A drone motor's shaft carries rotor and propeller at up to 50,000 rpm. Heights are from the motor's mounting face.

- Two ball bearings, bore 1.5 mm, inner rings 2.3 mm outside, at 0 to 2 and 3.3 to 5.3. The shaft must slide in by hand.
- Rotor cap: 2 mm bore from 5.8 to 7.6, pressed on from above. It needs a firm stop at 5.8.
- Propeller: pushed on from 7.6 upward, bore 4.6 mm deep, made for a 1.5 mm shaft. Its ribs grip from 9.8 up, and fitting takes about 40 N.
- Below the lower bearing go a 0.2 mm washer and a 0.3 mm E-clip for a 1.2 mm groove, with 0.1 mm of end float.
- The arm's underside is at -1.5; nothing may stand below it.
- Peak torque 2.7 mN m. Crashes, damp grass. 12,000 a year.

One piece 13.5 mm long does it, from -1.5 to 12. I choose 420 stainless because it hardens and resists damp. It is turned from wire in a collet, hardened, then ground on its seats and flange.

Through the bearings the shaft is 1.49 mm, so it slides in by hand. Above the cap it is the full 1.5 for the propeller. The cap's seat is 2.015 mm, a press of 0.015, and tapers at the top to start the fit.

Between bearing and cap a 2.3 mm flange fills the height from 5.3 to 5.8. It stops the cap and rests on the upper inner ring without reaching past it.

The clip's groove is 0.4 mm wide and starts at -0.6, which leaves the 0.1 mm float. Torque barely matters: 2.7 N mm in 1.5 mm gives about 4 MPa.

The part in build123d (millimetres):

```python
"""Motor shaft."""

import math
from build123d import *

TUBE_H = 5.3
LEAD_IN = 0.1
SHAFT_D = 1.5
CAP_Z = 5.8
CAP_TOP = 7.6
CAP_BORE, CAP_PRESS, FLANGE_D = 2, 0.015, 2.3  # the shaft's flange stops the cap and bears on the upper inner ring
JOURNAL_PLAY = 0.01  # the shaft slides through both inner rings by hand
WASHER_T = 0.2
END_FLOAT = 0.1
CLIP_T = 0.3
GROOVE_D = 1.2
GROOVE_W = 0.4
CLIP_Z = -END_FLOAT - WASHER_T - CLIP_T
SHAFT_FOOT, SHAFT_TOP, SHAFT_EDGE = -1.5, 12, 0.15


def outline(corners, closed=True):
    """Lines through corners (x, y, radius), each rounded by its radius: a face, or the edges of an open run."""
    points, runs = [Vector(c[0], c[1]) for c in corners], []
    for k, (point, corner) in enumerate(zip(points, corners)):
        if len(corner) < 3 or not corner[2]:
            runs.append((point, point, None))
            continue
        back, on = (points[k - 1] - point).normalized(), (points[(k + 1) % len(points)] - point).normalized()
        half = math.radians(back.get_angle(on)) / 2
        start, end = (point + way * (corner[2] / math.tan(half)) for way in (back, on))
        runs.append((start, end, Edge.make_three_point_arc(start, point + (back + on).normalized() * (corner[2] / math.sin(half) - corner[2]), end)))
    edges = []
    for k, (_, end, arc) in enumerate(runs):
        edges += [arc] if arc else []
        edges += [Edge.make_line(end, runs[(k + 1) % len(runs)][0])] if closed or k + 1 < len(runs) else []
    if not closed:
        return edges
    face = Face(Wire(edges))
    return face if face.normal_at().Z > 0 else -face


def turned(profile):
    """A section (radius, height) in the XZ plane, to revolve."""
    return Plane.XZ * outline(profile)


JOURNAL_D, SHAFT_SEAT_D, SHAFT_SEAT_TOP = SHAFT_D - JOURNAL_PLAY, CAP_BORE + CAP_PRESS, CAP_TOP - LEAD_IN

r, journal, seat, flange, groove = SHAFT_D / 2, JOURNAL_D / 2, SHAFT_SEAT_D / 2, FLANGE_D / 2, GROOVE_D / 2
with BuildPart() as shaft:
    revolve(turned([(0, SHAFT_FOOT), (r - SHAFT_EDGE, SHAFT_FOOT), (journal, SHAFT_FOOT + SHAFT_EDGE), (journal, CLIP_Z), (groove, CLIP_Z), (groove, CLIP_Z + GROOVE_W),
                    (journal, CLIP_Z + GROOVE_W), (journal, TUBE_H), (flange, TUBE_H), (flange, CAP_Z), (seat, CAP_Z), (seat, SHAFT_SEAT_TOP - 2 * SHAFT_EDGE), (r, SHAFT_SEAT_TOP),
                    (r, SHAFT_TOP - SHAFT_EDGE), (r - SHAFT_EDGE, SHAFT_TOP), (0, SHAFT_TOP)]), Axis.Z)

result = shaft.part
```
